This is the front half of a robot's cube-shaped head. Datum: x from the middle plane, y backward from mid-depth, h from the underside.

- Rear shell: meets it at y −4.5, outline 54 × 55.5 with 5.3 mm cut corners; it has a step inside, 1.7 deep, starting 0.95 in from the outline.
- Window, 41.6 × 36.4, corners R3.8, centred at h 31.5, face at y −26. Display behind it, 43.4 × 36.6, centred at h 27. Above the display, a camera and sensors look out at h 47.8, within x ±10.3, and an infrared receiver at x −14; beside them, at x 13.5, the window's gate leaves a vestige 5 wide on its back, at the upper edge.
- Main board, front at y −19.7. 1.6 mm screws come through it to y −23.2 at (±18.7, 6.2) and (±22.4, 47.7). Two pegs on the frame behind it, 1.8 across, come through to y −22.2 at (±13.6, 6.2) and locate the shell.
- Arms on the seam at h 32.5: journal 11 across, outer collar 13. Inside, a flange of radius 7.3, at x 22.3 to 23.6, squeezes a 1.5 mm O-ring, 14 across, against the wall 1.4 away. A lug, radius 9.2 and 60° wide, points backward inside, x 22.3 to 23.6; stop it after 60° each way, under 35 N.
- Side light bars, 4 high, at h 19.
- Neck, 28 wide, through the floor, forward to y −18.

No screws may show. 30,000 a year.

The face is what people look at, so the shell is moulded in white ABS and held from behind. Its bosses stand on the inside of the 2.5 mm face wall and hold 3.5 mm of each screw, 2.2 mm of it in full thread and the rest its point; the upper two run into the side walls for stiffness. The other walls are 2 mm with 1° of draft.

The window's opening leaves 0.15 mm all round. Behind it, a pocket with slanted walls centres the display as the shell goes on.

A lip 1.5 mm long enters the rear shell's step. It stops beside the arms and the light grooves, which need the wall there. Each arm gets half a bore with 0.15 mm of play and a shallow socket for its collar. Ribs 1.2 mm thick end exactly on the seam, where the lug's edge arrives after 60°; 35 N on 1.4 mm² makes 25 MPa.

A groove 0.7 mm wide at the seam opens into each light bar's channel, and the halves of the mould slide on each other there. At the walls' 1° they would gall and flash, so the groove's floor and the channel's face slope 3° from the seam. The wall behind the groove thins to 0.45 mm ahead of the channel. The light bar's designer is asked to slope its face 3° too, from the seam forward, which takes 0.46 mm off its front end; at 1° that end would foul the channel by 0.36 mm. The neck's opening narrows by 3° a side, so the mould can shut along it.

CAD program (FreeCAD, mm):

```python
"""Front shell."""

import math

import FreeCAD as App
import Part
from FreeCAD import Vector

DRAFT, RIB_DRAFT = 1, 0.6  # degrees, on walls and on ribs, bosses and bores
SLOPE = math.tan(math.radians(DRAFT))
SHUT_DRAFT = 3  # degrees, on edges along which the halves of a mould shut on each other
SHUT_SLOPE = math.tan(math.radians(SHUT_DRAFT))
FIT, PLAY = 0.1, 0.15  # a side: where a piece is located or turns in a bearing, and where it slides or floats
SMALL_PILOT = 1.3
SMALL_BOSS = 3.8
HEAD_W = 54
HEAD_D = 52
HEAD_H = 55.5
WALL = 2
FACE_WALL = 2.5
WINDOW_T = 1
BEVEL, BEVEL_DEPTH, CORNER, CORNER_R, FACE_CORNER, FACE_CORNER_R, SOFT_R = 4.7, 5, 5.3, 3, 2.9, 4.2, 1.2
SEAM_Y = -4.5
GROOVE_H, GROOVE_DEPTH, GROOVE_END = 19, 1, 22.6
GROOVE_W = 0.7  # at the seam; it widens toward both ends for draft
WINDOW_W, WINDOW_H, WINDOW_R, WINDOW_AT, WINDOW_GAP = 41.6, 36.4, 3.8, 31.5, 0.15
WINDOW_GATE_X, WINDOW_GATE_W, GATE_ROOM = 13.5, 5, 0.7  # the window is gated on its back, above the display and beside the sensors; room for the vestige
LIP_L, LIP_BREAK = 1.5, (16, 43)  # the lip stops beside the groove and the shoulder
SLOT_X, SLOT_Y, SLOT_H = 15, -19.2, 35.2  # opening for the neck, as wide as it is at the rear wall
FACE_Y = -HEAD_D / 2
BACK_Y = HEAD_D / 2
MID_H = HEAD_H / 2
SLOT_SEAM_X = SLOT_X + (BACK_Y - WALL - SEAM_Y) * SHUT_SLOPE
ARM_H = 32.5
SOCKET_D = 13.8
SOCKET_DEPTH = 0.9
ARM_JOURNAL_D = 11
RING_GAP = 1.4
ARM_FLANGE_T = 1.3
STOP_X, STOP_R, STOP_T = 22.4, 8.4, 1.2  # the ribs that a shoulder's lug meets
ARM_FLANGE_X = HEAD_W / 2 - WALL - RING_GAP - ARM_FLANGE_T
DISPLAY_W, DISPLAY_H, DISPLAY_T, DISPLAY_AT, DISPLAY_Y = 43.4, 36.6, 2.4, 27, FACE_Y + WINDOW_T  # a 2.0 inch panel, lit over 40.8 x 30.6
MAIN_Y = -19.7
SILL_H = 6.2
FRAME_SCREWS = [(s * x, h) for x, h in ((18.7, SILL_H), (22.4, 47.7)) for s in (1, -1)]  # through frame and main board into the front shell
MAIN_PEGS = [(s * 13.6, SILL_H) for s in (1, -1)]  # the pegs locate main board and front shell
MAIN_PEG_D = 1.8
GUIDE_FRONT = -17.7
GUIDE_REAR = 19.2
GUIDE_W = 4
CHANNEL_X = HEAD_W / 2 - GROOVE_DEPTH + 0.05  # the guide's channel breaks through the groove's floor


def drafted(y):
    """How far the head's sides have come in at y."""
    return abs(y - SEAM_Y) * SLOPE


def shut(y):
    """How far the groove's floor and the channel's face have come in at y; the halves of the mould shut on each other there."""
    return abs(y - SEAM_Y) * SHUT_SLOPE


def outline(points, radii):
    """The closed wire through the points, each corner rounded to its radius."""
    corners = []
    for i, (p, r) in enumerate(zip(points, radii)):
        if not r:
            corners.append((p,))
            continue
        a = (points[i - 1] - p).normalize()
        b = (points[(i + 1) % len(points)] - p).normalize()
        half = a.getAngle(b) / 2
        reach = r / math.tan(half)
        middle = p + (a + b).normalize() * (r / math.sin(half) - r)
        corners.append((p + a * reach, middle, p + b * reach))
    edges = []
    for i, corner in enumerate(corners):
        if len(corner) == 3:
            edges.append(Part.Arc(*corner).toShape())
        edges.append(Part.LineSegment(corner[-1], corners[(i + 1) % len(corners)][0]).toShape())
    return Part.Wire(edges)


def rectangle(y, x, h, width, height, r=0):
    """An upright rectangle at y, centred on x and h."""
    points = [Vector(x + i * width / 2, y, h + j * height / 2) for i, j in ((-1, -1), (1, -1), (1, 1), (-1, 1))]
    return outline(points, [r] * 4)


def slot(y, x, far, h, r):
    """An upright slot at y, its round ends centred on x and far."""
    out = math.copysign(r, far - x)
    return Part.Wire([
        Part.LineSegment(Vector(x, y, h - r), Vector(far, y, h - r)).toShape(),
        Part.Arc(Vector(far, y, h - r), Vector(far + out, y, h), Vector(far, y, h + r)).toShape(),
        Part.LineSegment(Vector(far, y, h + r), Vector(x, y, h + r)).toShape(),
        Part.Arc(Vector(x, y, h + r), Vector(x - out, y, h), Vector(x, y, h - r)).toShape(),
    ])


def tapered_block(y, end, x, h, width, height, taper, r=0):
    """A block from y to end that widens by taper degrees a side."""
    grow = abs(end - y) * math.tan(math.radians(taper))
    return Part.makeLoft([rectangle(y, x, h, width, height, r),
                          rectangle(end, x, h, width + 2 * grow, height + 2 * grow, r + grow if r else 0)], True, True)


def tapered_slot(y, end, x, far, h, r, taper):
    """A slot from y to end that widens by taper degrees a side."""
    grow = abs(end - y) * math.tan(math.radians(taper))
    return Part.makeLoft([slot(y, x, far, h, r), slot(end, x, far, h, r + grow)], True, True)


def tapered_pin(y, end, x, h, r, taper):
    """A round pin from y to end that widens by taper degrees a side."""
    length = abs(end - y)
    return Part.makeCone(r, r + length * math.tan(math.radians(taper)), length, Vector(x, y, h), Vector(0, end - y, 0))


def octagon(y, half_w, half_h, corner, r):
    w, t = half_w, half_h
    points = [(w, t - corner), (w - corner, t), (corner - w, t), (-w, t - corner),
              (-w, corner - t), (corner - w, -t), (w - corner, -t), (w, corner - t)]
    return outline([Vector(x, y, MID_H + h) for x, h in points], [r] * 8)


def head_section(y, inset):
    """The head's outline at y, taken inset."""
    return octagon(y, HEAD_W / 2 - inset, MID_H - inset, CORNER - (2 - math.sqrt(2)) * inset, max(CORNER_R - inset, 0.6))


def head_body(way, inset=0.0, end=None):
    """The front (way -1) or rear (way 1) half of the bevelled cube, or the room that lies inset within it and ends at y = end."""
    mitre = inset * math.tan(math.radians(22.5))
    knee, face = way * (BACK_Y - BEVEL_DEPTH - mitre), way * (BACK_Y - inset)
    past = 2 * bool(inset)
    body = Part.makeLoft([head_section(SEAM_Y - way * past, inset - past * SLOPE), head_section(knee, inset + drafted(knee)),
                          octagon(face, HEAD_W / 2 - BEVEL - mitre, MID_H - BEVEL - mitre, FACE_CORNER, FACE_CORNER_R)], True, True)
    if not inset:
        body = body.makeFillet(SOFT_R, [e for e in body.Edges if any(abs(e.CenterOfMass.y - y) < 0.01 for y in (knee, face))])
    if end is not None:
        low = end if way < 0 else end - HEAD_D
        body = body.common(Part.makeBox(2 * HEAD_W, HEAD_D, 2 * HEAD_H, Vector(-HEAD_W, low, -MID_H)))
    return body


def lip_band(inset, length, grow):
    """The step along the seam, over the top and round the lower corners."""
    band = Part.makeLoft([head_section(SEAM_Y, inset), head_section(SEAM_Y + length, inset + 0.05)], True, True)
    gap = Part.makeBox(2 * HEAD_W, 4 * LIP_L, LIP_BREAK[1] - LIP_BREAK[0] - 2 * grow,
                       Vector(-HEAD_W, SEAM_Y - 2 * LIP_L, LIP_BREAK[0] + grow))
    return band.cut(gap)


def neck_opening(way):
    """The neck passes through the underside and the back; the opening is widest at the seam."""
    end = SLOT_Y if way < 0 else BACK_Y + 1
    wide, narrow = SLOT_SEAM_X, SLOT_SEAM_X - abs(end - SEAM_Y) * SHUT_SLOPE
    r = 6 if way < 0 else 0
    points = [(-wide, SEAM_Y), (wide, SEAM_Y), (narrow, end), (-narrow, end)]
    plan = outline([Vector(x, y, -WALL) for x, y in points], [0, 0, r, r])
    return Part.Face(plan).extrude(Vector(0, 0, WALL + (SLOT_H if way > 0 else WALL + 1)))


def shoulder_seats():
    """Both shoulders' bores and their shallow sockets."""
    floor = HEAD_W / 2 - SOCKET_DEPTH
    points = [(ARM_FLANGE_X, 0), (HEAD_W / 2 + 1, 0), (HEAD_W / 2 + 1, SOCKET_D / 2), (floor, SOCKET_D / 2), (floor, ARM_JOURNAL_D / 2 + PLAY),
              (ARM_FLANGE_X, ARM_JOURNAL_D / 2 + PLAY), (ARM_FLANGE_X, 0)]
    profile = Part.Face(Part.makePolygon([Vector(x, SEAM_Y + r, ARM_H) for x, r in points]))
    seat = profile.revolve(Vector(0, SEAM_Y, ARM_H), Vector(1, 0, 0), 360)
    return Part.makeCompound([seat, seat.mirror(Vector(0, 0, 0), Vector(1, 0, 0))])


def side_grooves(way):
    """The groove along each side; it runs over the bevel and ends round, short of the flat face."""
    knee, face, floor = way * (BACK_Y - BEVEL_DEPTH - 0.3), way * BACK_Y, HEAD_W / 2 - GROOVE_DEPTH
    run = (GROOVE_END - 1, face - way * (GROOVE_DEPTH * math.sqrt(2) + GROOVE_END - 1 - HEAD_W / 2 + BEVEL))
    points = [(floor, SEAM_Y), (floor - shut(knee), knee), run, (run[0], face + way), (HEAD_W, face + way), (HEAD_W, SEAM_Y), (floor, SEAM_Y)]
    plan = Part.Face(Part.makePolygon([Vector(x, y, GROOVE_H - GROOVE_W) for x, y in points]))
    middle, reach = GROOVE_END + 5.2, 5 - GROOVE_W / 2
    groove = plan.extrude(Vector(0, 0, 2 * GROOVE_W)).common(
        tapered_slot(SEAM_Y, face + way, middle - reach, middle + reach, GROOVE_H, GROOVE_W / 2, RIB_DRAFT))
    return Part.makeCompound([groove, groove.mirror(Vector(0, 0, 0), Vector(1, 0, 0))])


def guide_channels(way):
    """Inside each side wall, the room for a light guide."""
    end = GUIDE_FRONT - 0.2 if way < 0 else GUIDE_REAR + 0.2
    return Part.makeLoft([rectangle(y, 0, GROOVE_H, 2 * (CHANNEL_X - shut(y)), GUIDE_W + 2 * FIT + 2 * (drafted(end) - drafted(y)))
                          for y in (end, SEAM_Y)], True, True)


def window_opening():
    """The shell goes on over the window, as its bezel."""
    return tapered_block(FACE_Y, MAIN_Y, 0, WINDOW_AT, WINDOW_W + 2 * WINDOW_GAP, WINDOW_H + 2 * WINDOW_GAP, RIB_DRAFT, WINDOW_R + WINDOW_GAP)


def display_pocket():
    """Its slanted walls centre the display, which rides on its foam pad."""
    return tapered_block(DISPLAY_Y, DISPLAY_Y + DISPLAY_T + 0.6, 0, DISPLAY_AT, DISPLAY_W + 2 * FIT, DISPLAY_H + 2 * FIT, 10)


def gate_pocket():
    """Behind the bezel, round the vestige of the window's gate."""
    start = DISPLAY_Y - GATE_ROOM / 2
    return tapered_block(start, start + FACE_WALL + GATE_ROOM, WINDOW_GATE_X, WINDOW_AT + WINDOW_H / 2,
                         WINDOW_GATE_W + 2 * GATE_ROOM, 2 * GATE_ROOM, DRAFT, 0.4)


inner_y = FACE_Y + FACE_WALL
shell = head_body(-1).fuse(lip_band(WALL / 2 + 0.05, LIP_L, 0)).removeSplitter()
shell = shell.cut(head_body(-1, WALL, inner_y))
shell = shell.cut(display_pocket())

# bosses for the frame's screws and pegs; the upper ones run into the side walls
inside = [tapered_pin(MAIN_Y, inner_y - 0.3, x, h, SMALL_BOSS / 2, DRAFT) for x, h in FRAME_SCREWS[:2] + MAIN_PEGS]
for x, h in FRAME_SCREWS[2:]:
    inside.append(tapered_slot(MAIN_Y, inner_y - 0.3, x, math.copysign(HEAD_W, x) - x, h, SMALL_BOSS / 2, DRAFT))
# ribs whose ends stop the arms
for x in (-STOP_X - 2, STOP_X + 2):
    for h in (ARM_H - STOP_R, ARM_H + STOP_R):
        inside.append(tapered_block(SEAM_Y, inner_y, x, h, 4, STOP_T, RIB_DRAFT))
inside = Part.makeCompound(inside).common(head_body(-1, WALL - 0.5))
shell = shell.fuse(inside).removeSplitter()

pilots = [tapered_pin(MAIN_Y, inner_y - 0.2, x, h, SMALL_PILOT / 2 + 0.05, -DRAFT) for x, h in FRAME_SCREWS]
pilots += [tapered_pin(MAIN_Y, inner_y - 0.2, x, h, MAIN_PEG_D / 2 + FIT, -DRAFT) for x, h in MAIN_PEGS]
shell = shell.cut(Part.makeCompound(pilots))
for cut in (window_opening(), gate_pocket(), shoulder_seats(), side_grooves(-1), guide_channels(-1), neck_opening(-1)):
    shell = shell.cut(cut)
# the lip stops at the neck's opening
shell = shell.cut(Part.makeBox(2 * SLOT_SEAM_X + 1, 2 * LIP_L, 3 * WALL, Vector(-SLOT_SEAM_X - 0.5, SEAM_Y, -1.5 * WALL)))

result = shell.removeSplitter()
Part.show(result)
```
